Across the lower nose of a driverless tow vehicle stands an upright wall that joins the side walls, 430 mm apart, and carries the front edge of a 10 mm deck whose underside is 100 mm above the floor. Heights are from the floor, widths from the centre line. Two 16 mm bumper shafts slide through it at 60 mm to each side, 48 mm up. Round each, a spring of 22 mm inside diameter presses on its front face with up to 88 N, and a 21 mm sleeve strikes it at the end of travel with up to 1000 N. Shaft guides behind it hang down to 31 mm and reach 33 mm either side of each shaft at their feet; the wall must meet obstacles before they do, yet clear the floor by 20 mm even when the nose dips 5.7 mm. A 3.5 mm lead crosses at 70 mm up on the centre line. A scanner lies over it at 145 mm. Make 200 a year.

One plate does four jobs here: cross member, spring seat, end stop and guard. I cut it by laser from 6 mm S355 and weld it between the side walls.

The shaft holes are 18 mm, which leaves 1 mm all round a shaft that is guided elsewhere. The 21 mm sleeve still lands on a ring 1.5 mm wide. That ring has 92 mm², so 1000 N presses on it with 11 MPa.

Most of the lower edge lies at 35 mm. Between 80 mm either side of the centre it drops to 26 mm, 5 mm below the guides, and still clears the floor by 20 mm when the nose dips. Its ends slope at 45 degrees. Two slots take tabs on the deck and set its height for welding. A 16 mm hole holds a grommet for the lead. The top ends at 145 mm, under the scanner, and the lower edges are rounded by hand.

The model, in FreeCAD:

```python
"""Front wall."""

import math
import FreeCAD as App
import Part
from FreeCAD import Vector

SIDES = (-1, 1)  # left, right
AFT = Vector(1, 0, 0)

PASS = {3: 3.4, 4: 4.5, 5: 5.5, 6: 6.6, 8: 9, 10: 11, 12: 13.5}
EDGE_BREAK = 0.3  # radius, brushed by hand on the open edges of plates that are too long for the tumbler
HALF = 218
CLEARANCE = 35
SKIN = 3
CHIN_Z = 142
WALL = 6
PLATE = 10
FRAME_Y = HALF - SKIN
TAB = 40
TAB_PLAY = 0.25
TAB_Y = 100
WALL_GUARD_Y = 80
GUARD_Z = 26
LEAD_GROMMET = (16, 10, 19)
WALL_WAY_Z = 70
CASTOR_H = 100
BUMPER_Z = 48
PLUNGER_Y = 60
STEM_PASS = 18


def block(x, y, z):
    """A box between pairs of bounds."""
    return Part.makeBox(*(abs(v[1] - v[0]) for v in (x, y, z)), Vector(min(x), min(y), min(z)))


def holes(d, depth, places):
    """Holes that go aft from places."""
    return [Part.makeCylinder(d / 2, depth, p, AFT) for p in places]


def break_edges(sheet, bare=lambda e: True):
    """Breaks both rims of a sheet's outline and openings, where they lie bare; screws cover the rims of their holes."""
    sides = [f for f in sheet.Faces if f.BoundBox.XLength < 1]
    wires = [w for f in sides for w in f.Wires if w.isSame(f.OuterWire) or w.Length > math.pi * PASS[12] + 1]
    return sheet.makeFillet(EDGE_BREAK, [e for w in wires for e in w.Edges if bare(e)])


def slots(t, z, high, y=TAB_Y):
    """Where the tabs of a plate that lies at z enter a wall, t thick."""
    more = TAB_PLAY / 2
    return [
        block((0, t), (s * (y - TAB / 2 - more), s * (y + TAB / 2 + more)), (z - more, z + high + more))
        for s in SIDES
    ]


def under_skirt(edge):
    return edge.CenterOfMass.z < CLEARANCE + 1


brushed = True

half = [(WALL_GUARD_Y, GUARD_Z), (WALL_GUARD_Y + CLEARANCE - GUARD_Z, CLEARANCE), (FRAME_Y, CLEARANCE), (FRAME_Y, CHIN_Z + SKIN)]
corners = [Vector(0, y, z) for y, z in half + [(-y, z) for y, z in half[::-1]]]
wall = Part.Face(Part.makePolygon(corners + corners[:1])).extrude(AFT * WALL)
openings = holes(STEM_PASS, WALL, [Vector(0, s * PLUNGER_Y, BUMPER_Z) for s in SIDES])
openings += holes(LEAD_GROMMET[0], WALL, [Vector(0, 0, WALL_WAY_Z)])
openings += slots(WALL, CASTOR_H, PLATE)
for opening in openings:
    wall = wall.cut(opening)
if brushed:
    wall = break_edges(wall, under_skirt)

result = wall
Part.show(result)
```
